In a robot's elbow, a hub joins the output of a strain-wave reducer to the forearm's flange and carries the inner ring of the bearing between them. Heights are from the reducer's output face, which is 76 mm across, stands 3 mm out of its housing and has twelve M4 threads, 7 mm deep, on a 57 mm circle: the bearing's inner ring, 80 mm bore and 98.5 mm outside, lies from 6 to 22 mm, and the flange fits over the same 80 mm diameter, has its floor at 36.3 mm and is held by twelve M6 screws on a 66 mm circle, which must clamp the ring with up to 120 kN and never bottom on the hub. A 25 mm cable tube passes the centre, held by three M3 screws on 36 mm, the roll torque peaks at 137 N m, and we build 500 a year.

The clamping force sets the shape. The flange presses on the bearing's ring, so the hub needs a shoulder under that ring and a top that stays clear of the flange. The hub's top stands 36 mm above the output face, which leaves the flange 0.3 mm of air.

The shoulder is 89 mm across, 6 mm above the output face. After chamfers about 825 mm² bears the ring, and 120 kN makes 145 MPa there, well under the roughly 275 at which 6061-T6 yields. Aluminium therefore does, and keeps the arm light.

Above the shoulder the journal is 80.01 mm, a light press for the ring. Below, a 2.5 mm lip centres the hub on the reducer's 76 mm face and clears the housing by 0.5 mm.

The M4 screws sit at the bottom of 7.5 mm counterbores, with 10.5 mm of grip. The M6 threads are turned 15° from them, which leaves 2.4 mm of wall between. It is turned and drilled.

The model, in CadQuery:

```python
"""Roll hub. The reducer's output face is at z = 21, and the hub's top looks up."""

import math
import cadquery as cq

LEAD = 0.6  # lead-in chamfer of seats and spigots
GRIP = 0.01
PITCH = {3: 0.5, 6: 1}
CLEAR = {4: 4.5}


def blind_taps(d, depth, pcd, count):
    """Cutters for blind threads on a bolt circle in the hub's top."""
    r, pilot, deep = d / 2, (d - PITCH[d]) / 2, depth + 2 * PITCH[d]
    cutter = (
        cq.Workplane("XZ")
        .polyline([
            (0, -deep - pilot * math.tan(math.radians(20))),
            (pilot, -deep),
            (pilot, -depth),
            (r, -depth),
            (r, 0),
            (0, 0),
        ])
        .close()
        .revolve(360, (0, 0, 0), (0, 1, 0))
        .val()
    )
    return (
        cq.Workplane("XY", origin=(0, 0, ROLL_HUB_TOP))
        .polarArray(pcd / 2, 0, 360, count)
        .eachpoint(lambda loc: cutter.moved(loc), True)
    )


ROLL_BEARING_D = 80  # bore
ROLL_SEAL_BORE = 25
HUB_SHOULDER = 6
FLANGE_R = 44.5
OUT_25 = 21
OUT_D = 76
OUT_PCD = 57
OUT_COUNT = 12
ROLL_HUB_TOP = 57
ROLL_BEARING_Z = OUT_25 + HUB_SHOULDER
ROLL_HUB_R = (ROLL_BEARING_D + GRIP) / 2

# the two inside corners stay sharp
INSIDE_CORNERS = [(OUT_D / 2, OUT_25), (ROLL_HUB_R, ROLL_BEARING_Z)]

hub = (
    cq.Workplane("XZ")
    .polyline([
        (ROLL_SEAL_BORE / 2, OUT_25),
        (OUT_D / 2, OUT_25),
        (OUT_D / 2, OUT_25 - 2.5),
        (FLANGE_R, OUT_25 - 2.5),
        (FLANGE_R, ROLL_BEARING_Z),
        (ROLL_HUB_R, ROLL_BEARING_Z),
        (ROLL_HUB_R, ROLL_HUB_TOP),
        (ROLL_SEAL_BORE / 2, ROLL_HUB_TOP),
    ])
    .close()
    .revolve(360, (0, 0, 0), (0, 1, 0))
    .edges("%CIRCLE")
    .filter(lambda e: all(math.hypot(e.radius() - r, e.Center().z - z) > 0.01 for r, z in INSIDE_CORNERS))
    .chamfer(LEAD)
)

# screws into the reducer's output
hub = (
    hub.copyWorkplane(cq.Workplane("XY", origin=(0, 0, ROLL_HUB_TOP)))
    .polarArray(OUT_PCD / 2, 180 / OUT_COUNT, 360, OUT_COUNT)
    .cboreHole(CLEAR[4], 7.5, ROLL_HUB_TOP - OUT_25 - 10.5)
)

# hub and tube threads
result = hub.cut(blind_taps(6, 17, 66, 12)).cut(blind_taps(3, 7, 36, 3))
```
